Close the top of a rover's electronics box, and give the camera mast a place to stand.

All positions count from the middle of the box, x across and y to the rear. The box measures 160 × 140 outside, and a 1.5 mm cover stands against each of its 140 mm sides. M3 threads wait in its corners at x = ±75, y = ±63.5.

The mast's foot stands on top, centred at x = 0, y = −10. Two M4 screws come down through it at x = ±21, and nobody can hold a nut inside the closed box. The mast with its cameras weighs 0.2 kg. A deck rail steadies it, so little tilting reaches the lid.

Five leads come down inside the mast through a blind rubber grommet, made for a 16 mm hole in 1.5 mm sheet. Dust, dew and drips from the mast. Two a year.

The grommet settles the thickness: 1.5 mm. At 0.2 kg the mast asks for no more. The lid is a flat plate of 5052-H32, cut by laser, tumbled and powder coated.

It is 163 × 140 mm. The extra 3 mm across covers the top edges of both side covers, so drips run off outside them.

The M4 screws need threads that stay put, and 1.5 mm of aluminium holds only about two turns. So two 5.4 mm holes take clinch nuts, pressed in from below. The screws then pull the nuts against the sheet, and the soft temper lets them bite. Both holes are masked before coating, with a 10 mm disc round each on the underside: powder would narrow them to about 5.25 mm and keep the nuts off the metal. The 16 mm grommet hole lies between them, on the mast's axis.

Four 3.4 mm holes at the corners take M3 screws. Corner radii are 2 mm.

The part in CadQuery (millimetres):

```python
"""Lid."""

import cadquery as cq

BOX_W = 160
BOX_FRONT = 47
BOX_REAR = 187
BOX_T = 1.5
BOX_MID = (BOX_FRONT + BOX_REAR) / 2
BAR = 10
BAR_X, BAR_Y = (BOX_W - BAR) / 2, (BOX_REAR - BOX_FRONT - BAR) / 2 - BOX_T
MAST_Y = 107
FOOT_SCREW_X = 21
LID_GROMMET = (16, 12, 21, 2)
M3_CLEAR = 3.4
M4_CLINCH = 5.4
SIDES = 1, -1


def four(x, y):
    return [(i * x, k * y) for k in (-1, 1) for i in SIDES]


BOX_L = BOX_REAR - BOX_FRONT
LID_HOLES = [(M3_CLEAR, four(BAR_X, BAR_Y)), (M4_CLINCH, [(side * FOOT_SCREW_X, MAST_Y - BOX_MID) for side in SIDES]), (LID_GROMMET[0], [(0, MAST_Y - BOX_MID)])]
width = BOX_W + 2 * BOX_T
length = BOX_L
radius = 2
thickness = BOX_T
patterns = LID_HOLES

result = (
    cq.Workplane("XY")
    .box(width, length, thickness, centered=(True, True, False))
    .edges("|Z")
    .fillet(radius)
)
for d, places in patterns:
    holes = cq.Workplane("XY").pushPoints(places).circle(d / 2).extrude(thickness)
    result = result.cut(holes)
```
